A drive wheel's hollow axle is held in a trolley's fork by a shaft through its bore. Design that shaft.

- The axle is 141 mm long with a 16 H7 bore right through. It must slide over the shaft by hand.
- One M8 screw comes through each fork cheek, on the axis, into the shaft.
- The rear cheek is flat. At the front, a spacer ring bears on the axle's end, and its pilot reaches up to 5 mm into the bore.
- Tightening the screws must clamp the axle between cheek and ring, with about 15 kN.
- In a side skid, one end of the axle or the other, depending on the direction, pushes on the fork with about 3 kN.
- The floor is washed often, and the wheel must still come off after years.

If the shaft were as long as the axle, the front screw would pull up against the shaft and leave the axle loose. So it is 135 mm long: flush at the rear, 6 mm short at the front, which also keeps it clear of the pilot.

It is 42CrMo4 bright bar, faced and tapped at both ends, then ground and nickel-plated so that it won't rust into the bore. At 15.96 mm over the plating it slides freely in 16 H7.

The M8 threads are 20 mm deep, 2.5 times their diameter. Round a thread, about 149 mm² of steel carries the 15 kN at 100 MPa. Friction at 0.12 holds 1.8 kN at each end; in a skid the rear screw takes shear as well, at most 3,000 / 33 mm² = 91 MPa. Both ends are chamfered 0.5 mm to find the bore.

The part in CadQuery (millimetres):

```python
"""Mounting shaft. Lies in the axle's bore; an M8 screw through each cheek of the vehicle's fork goes into it. It is shorter than the axle, so that these screws
clamp the axle end to end, between the rear cheek and the fork's 25 mm spacer ring, whose pilot enters the recess and stays clear of the shaft.
z runs forward along the axle from the wheel's centre: the axle's rear end is at -73.5, its front end at 67.5."""

import math
import cadquery as cq

axle_bore_d = 16
axle_len = 141
axle_front_z = 67.5
shaft_recess = 6
shaft_thread = 8
axle_back_z, shaft_thread_depth = axle_front_z - axle_len, 20
plating = 0.01
pitches = {3: 0.5, 4: 0.7, 5: 0.8, 8: 1.25}


def blind_hole(d, depth):
    """A tapped hole going up from its mouth at z = 0, chamfered, over a deeper drilled hole."""
    core, more = d - pitches[d], 2 * pitches[d]
    corners = [(0, 0), (d / 2 + 0.3, 0), (d / 2, 0.3), (d / 2, depth), (core / 2, depth), (core / 2, depth + more), (0, depth + more + core / 2 / math.tan(math.radians(70)))]
    return cq.Workplane("XZ").polyline(corners).close().revolve(360, (0, 0, 0), (0, 1, 0))


r, z0, z1 = axle_bore_d / 2 - 0.02 - plating, axle_back_z, axle_front_z - shaft_recess
hole = blind_hole(shaft_thread, shaft_thread_depth)
shaft = (
    cq.Workplane("XY", origin=(0, 0, z0))
    .circle(r)
    .extrude(z1 - z0)
    .edges("%CIRCLE")
    .chamfer(0.5)
    .cut(hole.translate((0, 0, z0)))
    .cut(hole.rotate((0, 0, 0), (1, 0, 0), 180).translate((0, 0, z1)))
)

result = shaft
```
